Design the lid over a drone's 1.5 kg battery, opened at every charge; 60 lids are made a year. With y aft of the spinner's tip and z above the thrust line in mm, it fills an opening in the 1 mm back skin from y 118 to 317, whose side edges rise from z 37 to 53 and whose corners have 7 mm radii, while the back itself rises from z 46 to 67; an M3 thread waits in a block at y 304, z 60. The drone may land on its back on turf, when the ground presses from outside and the battery from inside, with up to 770 N through two foam blocks glued in the lid at 10 to 30 mm either side of centre, y 156–284.

The lid is opened at every charge and squeezed in a landing on the back. It is printed in PA12, since ribs, hook and screw post then come in one piece.

The skin is 1.2 mm thick and follows the back's curve with a 0.4 mm gap. Two cross ribs, 1.6 mm thick and 3 to 4 mm deep at the centre, stand at y 180 and 250, within the length that the foam blocks load.

In front a tongue 26 mm wide and 1.5 mm thick hooks 5 mm under the skin. At the rear one M3 screw passes through an 11 mm post that stands on the block, so tightening it does not bend the skin.

Pressed from outside, the long edges could slip off the rim. Two upright lips, 1.2 mm thick, reach 4 mm down behind the rim from y 128 to 300 and keep them there.

The model, in CadQuery:

```python
"""Battery hatch."""

import math
import cadquery as cq

SKIRT = 6                           # a shell's form runs on past its rim by this much
HATCH_GAP = 0.4
HULL_WALL = 1.0
HULL = [(43, 19, 19, -19, 0, 0.8, 0), (70, 33, 30, -33, -1, 0.8, 0.3), (118, 47, 46, -51, -4, 0.8, 0.8), (200, 58, 59, -68, -8, 0.78, 1),
        (317, 62, 67, -77, -12, 0.78, 1), (450, 62, 69, -80, -12, 0.79, 1), (600, 58, 66, -80, -12, 0.81, 1), (750, 50, 59, -72, -8, 0.84, 1),
        (900, 41, 50, -55, -2, 0.87, 1), (1020, 30, 43, -36, 5, 0.9, 0.9), (1100, 23, 37, -17, 10, 0.9, 0.8), (1172, 14, 31, 3, 17, 0.9, 0.6)]
OPENING_R = 7
BATTERY_OPENING = [(118, 37), (317, 53), (317, 85), (118, 85)]
HATCH_SCREW_Y, HATCH_SEAT_Z = 304, 60
HATCH_RIBS, HATCH_LIP, HATCH_LIP_Y = [(180, 52), (250, 59)], 4, (128, 300)          # in the battery hatch


def tapered(root, tip, s):
    """The row at s on straight lines through two rows."""
    return [a + (b - a) * (s - root[0]) / (tip[0] - root[0]) for a, b in zip(root[1:], tip[1:])]


def smooth(rows, s):
    """The row at s, on curves that pass through the rows and never overshoot them."""
    def rate(i):
        return [(b - a) / (rows[i + 1][0] - rows[i][0]) for a, b in zip(rows[i], rows[i + 1])]

    def slope(i):
        if i in (0, len(rows) - 1):
            return rate(max(i - 1, 0))
        return [2 * p * q / (p + q) if p * q > 0 else 0 for p, q in zip(rate(i - 1), rate(i))]
    k = max(0, min(sum(r[0] <= s for r in rows) - 1, len(rows) - 2))
    h = rows[k + 1][0] - rows[k][0]
    t = (s - rows[k][0]) / h
    return [(1 + 2 * t) * (1 - t) ** 2 * a + t * (1 - t) ** 2 * h * p + t * t * (3 - 2 * t) * b + t * t * (t - 1) * h * q
            for a, b, p, q in zip(rows[k], rows[k + 1], slope(k), slope(k + 1))]


def sin(degrees):
    return math.sin(math.radians(degrees))


def cos(degrees):
    return math.cos(math.radians(degrees))


def block(x, y, z):
    """A box between pairs of limits."""
    return (cq.Workplane("XY")
            .box(x[1] - x[0], y[1] - y[0], z[1] - z[0], centered=False)
            .translate((x[0], y[0], z[0])))


def curve_point(poles, u):
    """The point at u on the cubic B-spline with these control points and a knot at every whole u."""
    n = len(poles)
    knots = [0] * 3 + list(range(n - 2)) + [n - 3] * 3
    k = min(int(u), n - 4) + 3
    d = list(poles[k - 3:k + 1])
    for r in (1, 2, 3):
        for j in range(3, r - 1, -1):
            low, high = knots[j + k - 3], knots[j + 1 + k - r]
            d[j] = d[j - 1] + (d[j] - d[j - 1]) * ((u - low) / (high - low))
    return d[3]


def curve(poles):
    """The cubic B-spline with these control points, drawn through its knots."""
    knots = list(range(len(poles) - 2))
    return cq.Edge.makeSpline([curve_point(poles, u) for u in knots],
                              tangents=[(poles[1] - poles[0]) * 3, (poles[-1] - poles[-2]) * 3],
                              parameters=knots, scale=False)


def closed(edge):
    return cq.Wire.assembleEdges([edge, cq.Edge.makeLine(edge.endPoint(), edge.startPoint())])


def hull_poles(y, inset):
    """Control points of the left half of the fuselage's section: flat back, shoulder, flank and round belly."""
    _, w, top, belly, mid, s, k = smooth(HULL, y)
    a, b = smooth(HULL, y - 1), smooth(HULL, y + 1)
    w, top, belly = (v - way * inset * math.hypot(1, (b[i] - a[i]) / 2) for v, way, i in ((w, 1, 1), (top, 1, 2), (belly, -1, 3)))
    square = [(0.15, 0.992), (0.45, 0.975), (s - 0.13, 0.955), (s, 0.93), (s + 0.035, 0.8), (0.97, 0.35), (1.03, -0.15), (0.86, -0.65), (0.42, -0.98),
              (0.12, -0.994)]
    ring = [(r * sin(t), r * cos(t)) for r, t in ((1, 8), (1.01, 22), (1.01, 36), (1.01, 50), (1.01, 62), (1.02, 80), (1.04, 105), (1.04, 135),
                                                  (1.03, 160), (1, 173))]
    unit = [(p[0] + k * (q[0] - p[0]), p[1] + k * (q[1] - p[1])) for p, q in zip(ring, square)]
    skirt = SKIRT + inset
    section = [(-skirt, top + 0.05 * skirt), *((u * w, mid + v * (top - mid if v > 0 else mid - belly)) for u, v in unit),
               (-skirt, belly - 0.05 * skirt)]
    return [cq.Vector(x, y, z) for x, z in section]


def hull(inset=0.0):
    """The left half of the fuselage, running on past the centre plane; an inset one is open at the nose."""
    first, last = HULL[0][0] - 3 * (inset > 0), HULL[-1][0] - inset
    stations = [first + (last - first) * (i / 27) ** 1.35 for i in range(28)]
    return cq.Workplane(obj=cq.Solid.makeLoft([closed(curve(hull_poles(y, inset))) for y in stations]))


def hull_point(y, z, inset=0.0):
    poles = hull_poles(y, inset)
    low, high = 0.0, len(poles) - 3.0
    for _ in range(40):
        middle = (low + high) / 2
        low, high = (middle, high) if curve_point(poles, middle).z > z else (low, middle)
    return curve_point(poles, low)


def opening(corners, grow):
    """An opening in the fuselage seen from the side, drawn out along x."""
    return (cq.Workplane("YZ")
            .polyline(corners).close()
            .offset2D(grow)
            .extrude(80)
            .edges("|X").fillet(OPENING_R + grow))


def hatch_skin(corners, ribs):
    """The left half of a hatch: the fuselage's skin inside an opening, and cross ribs at (y, z of their edge)."""
    room = hull(1.2)
    for y, z in ribs:
        room = room.cut(block((-20, 80), (y - 0.8, y + 0.8), (z, 120)))
    return hull().intersect(opening(corners, -HATCH_GAP)).cut(room)


def hatch_lip():
    """An upright wall inside the battery hatch's left edge, which reaches down behind the fuselage's rim."""
    rim = [(y, tapered(*BATTERY_OPENING[:2], y)[0]) for y in (HATCH_LIP_Y[0] + (HATCH_LIP_Y[1] - HATCH_LIP_Y[0]) * k / 6 for k in range(7))]
    outer = [(hull_point(y, z, HULL_WALL + 0.5).x, y) for y, z in rim]
    inner = [(x - 1.2, y) for x, y in reversed(outer)]
    steps = list(range(len(rim)))
    side = (cq.Workplane("YZ")
            .polyline([(y, z - HATCH_LIP) for y, z in rim[::6]] + [(y, 80) for y, _ in rim[::-6]]).close()
            .extrude(80))
    return (cq.Workplane("XY")
            .spline(outer, parameters=steps)
            .lineTo(*inner[0])
            .spline(inner, parameters=steps)
            .close()
            .extrude(80)
            .intersect(side)
            .intersect(hull(0.6)))


front = BATTERY_OPENING[0][0]
head = cq.Vector(0, HATCH_SCREW_Y, smooth(HULL, HATCH_SCREW_Y)[2] - 2.2)

tongue = (hull(0.6).intersect(block((0, 14), (front + 1, front + 12), (30, 80)))
          .union(hull(HULL_WALL + 0.3).intersect(block((0, 13), (front - 5, front + 6), (29, 80))))
          .cut(hull(2.8)))

hatch = (hatch_skin(BATTERY_OPENING, HATCH_RIBS)
         .union(hatch_lip())
         .union(tongue)
         .mirror("YZ", union=True))

post = (cq.Workplane("XY", origin=(0, HATCH_SCREW_Y, HATCH_SEAT_Z))
        .circle(11 / 2).extrude(head.z - HATCH_SEAT_Z + 1.3))
hatch = (hatch.union(post)
         .cut(cq.Workplane("XY", origin=head.toTuple()).circle(3.4 / 2).extrude(-10))
         .cut(cq.Workplane("XY", origin=head.toTuple()).circle(6.4 / 2).extrude(10)))

result = hatch
```
